Five chips in a server blade, each giving off up to 6 W, need help to shed their heat into the passing air.

- Each chip has a flat lid of 19 × 19 mm, 2.4 mm above its circuit board.
- At the tightest place the steel cover is 6 mm above the lid, and it must not be touched.
- Up to 38 × 38 mm is free around each chip's middle.
- Air passes along the board in one known direction at about 3 m/s and up to 50 °C.
- The lid should stay below 95 °C.
- One part should serve all five places, so 100,000 are needed a year.

At 100,000 a year and with air from one side only, straight fins from an extruded bar are the obvious choice. The profile is aluminium 6063, sawn into 36 mm lengths and black anodised. No tool is needed beyond the extrusion die.

Height is scarce: 5.5 mm leaves 0.5 mm under the cover at the tightest place. I give 1.5 mm to the base, which spreads the heat from the 19 mm lid, and 4 mm to the fins. Eleven fins, 1 mm thick at 3.5 mm pitch, fill the 36 mm width and leave gaps of 2.5 mm for the air.

That makes about 45 cm² of surface. Taking 40 W/m²K for air at this speed, 6 W raises it by 6 / (0.0045 × 40) = 33 K, so it runs near 83 °C in the hottest air. Some air will slip past above and beside the fins, so this is still to be measured. The sink is bonded to the lid, because there is no room for a clip.

CAD program (OpenSCAD, mm):

```openscad
// Chip sink.

$fn = 96;

CHIP_SINK_W = 36;
CHIP_SINK_H = 5.5;
BASE_T = 1.5;
FIN_T = 1;
FIN_PITCH = 3.5;
FIN_COUNT = 11;

module fins() {
    for (i = [0 : FIN_COUNT - 1])
        translate([
            -CHIP_SINK_W / 2,
            (i - (FIN_COUNT - 1) / 2) * FIN_PITCH - FIN_T / 2,
            0
        ])
            cube([CHIP_SINK_W, FIN_T, CHIP_SINK_H]);
}

union() {
    translate([-CHIP_SINK_W / 2, -CHIP_SINK_W / 2, 0])
        cube([CHIP_SINK_W, CHIP_SINK_W, BASE_T]);
    fins();
}
```
